The lower half of a cardboard vial box needs a stiff shell under its paper cover. Datum: centre of the finished underside, z up.
- Cover: 0.1 mm paper on floor, outside, rim and upper inside. The two y walls add 0.05 mm of glue.
- Lid: 130.5 mm square inside, needing 0.35 mm clear a side. The papered rim stops at z = 51.0.
- Vial caps reach 63.55 mm from the centrelines and must pass the papered mouth.
- The cover has four 10 mm holes on a 94 mm square, each crossed by a 3 mm bridge parallel to x = y. It may lie 0.25 mm off.
- Corner tape (0.05 mm, 9.5 mm each way) and paper ears (15 mm, on the y walls) must not thicken the corners.
- Loads: 3.7 N on the floor, 21 N down on the rim.
- Damp, -196 to 40 °C.
- 200,000 a year.

Lid, play and cover leave 130.5 - 0.7 - 0.3 = 129.5 mm outside. Walls of 1.0 mm card then give a papered mouth of 127.3 mm, 0.10 mm beyond the caps on each side.

The core is one die-cut cross with four walls folded up, 50.8 mm high. The x walls run the full width and the y walls butt between them. Eleven 8 mm cuts with 3 mm lands set each fold line, and the inside radius is 1 mm. Small notches separate the folds at the corners.

The vents are 9.5 mm across with 3.5 mm bridges. That is 0.25 mm inside the paper's edge all round, so a shifted cover doesn't hang over an opening.

Near the upright corners the outer faces are pressed back by 0.05 to 0.1 mm, which beds the tape and ears. The 21 N on about 514 mm² of wall is 0.04 MPa. The folds are weaker and need a stacking test.

CAD program (CadQuery, mm):

```python
"""Base core."""

import cadquery as cq
from math import pi

BASE_SIZE = 129.8  # its mouth passes the caps of the outer rows; the lid has 0.35 of play a side
INSIDE_HEIGHT = 50
BOARD = 1
PAPER = 0.1
TAPE = 0.05
GLUE = 0.05  # film on the two walls that take the ears; elsewhere the paper lies on the board
FLOOR = PAPER + BOARD
COVER = GLUE + PAPER
BED = PAPER - GLUE  # how far an ear lies in the board
HEIGHT = INSIDE_HEIGHT + 2 * FLOOR
SEAT = 0.1  # the base's rim lands in the lid's folds, this far under the ceiling
BASE_DEPTH = HEIGHT - FLOOR - SEAT
FOLD_R = BOARD  # a scored fold is squarer; the former needs this radius
EDGE_R = FOLD_R + BOARD
SCORE_CUTS = 11
SCORE_CUT = 8
SCORE_LAND = 3
KNIFE = 0.1
CORE_MITRE = 3  # run to rise of the notch between two folds
STAY_WIDTH = 19  # stock corner tape
STAY_LEG = (STAY_WIDTH - pi / 2 * 1.5 * TAPE) / 2 + 2 * TAPE
EAR = 15
VENT_D = 10
VENT_BRIDGE = 3
VENT_ANGLE = 45
VENT_PITCH = 94
VENT_MARGIN = 0.25  # each ply has its own die, so the board's openings are smaller and no paper overhangs


def vents(margin=0):
    return (
        cq.Sketch()
        .rarray(VENT_PITCH, VENT_PITCH, 2, 2)
        .circle(VENT_D / 2 - margin)
        .rect(2 * VENT_D, VENT_BRIDGE + 2 * margin, angle=VENT_ANGLE, mode="s")
    )


def two_sides(half_length, mitre):
    """Two opposite sides of a tray, mitred at their ends, with the floor between them."""
    return (
        cq.Workplane("XZ")
        .moveTo(0, PAPER)
        .lineTo(floor, PAPER)
        .tangentArcPoint((half, PAPER + EDGE_R), relative=False)
        .lineTo(half, depth - PAPER)
        .lineTo(half - BOARD, depth - PAPER)
        .lineTo(half - BOARD, PAPER + EDGE_R)
        .tangentArcPoint((floor, FLOOR), relative=False)
        .lineTo(0, FLOOR)
        .close()
        .extrude(-half_length)
        .intersect(cq.Workplane(mitre).rect(4 * size, 4 * size).extrude(size))
        .mirror("XZ", union=True)
        .mirror("YZ", union=True)
    )


size = BASE_SIZE
depth = BASE_DEPTH
vented = True

half = size / 2 - COVER
floor = half - EDGE_R
mitre = cq.Plane((floor, floor, PAPER + BOARD / 2), xDir=(CORE_MITRE, 1, 0), normal=(1, -CORE_MITRE, 1))
score = cq.Plane((floor, 0, PAPER + EDGE_R), xDir=(0, 1, 0), normal=(1, 0, -1))

core = two_sides(half, mitre).union(two_sides(half - BOARD, mitre).rotate((0, 0, 0), (0, 0, 1), 90))

cuts = (
    cq.Workplane(score)
    .workplane(offset=FOLD_R + BOARD / 2)
    .rarray(SCORE_CUT + SCORE_LAND, 1, SCORE_CUTS, 1)
    .box(SCORE_CUT, KNIFE, 2 * BOARD)
)
for angle in (0, 90, 180, 270):
    core = core.cut(cuts.rotate((0, 0, 0), (0, 0, 1), angle))

# Ears and stays are bedded in the walls' ends by the presses that stick them on
for length, x, y in ((EAR, half, half - BED), (STAY_LEG, half - TAPE, half - BED - TAPE)):
    plane = cq.Workplane("XY", origin=(0, 0, PAPER + EDGE_R))
    inside = plane.rect(2 * x, 2 * y).extrude(depth)
    bed = plane.rarray(2 * half, 2 * half, 2, 2).rect(2 * length, 2 * length).extrude(depth).cut(inside)
    core = core.cut(bed)

if vented:
    core = core.cut(cq.Workplane("XY").placeSketch(vents(VENT_MARGIN)).extrude(FLOOR))

result = core
```
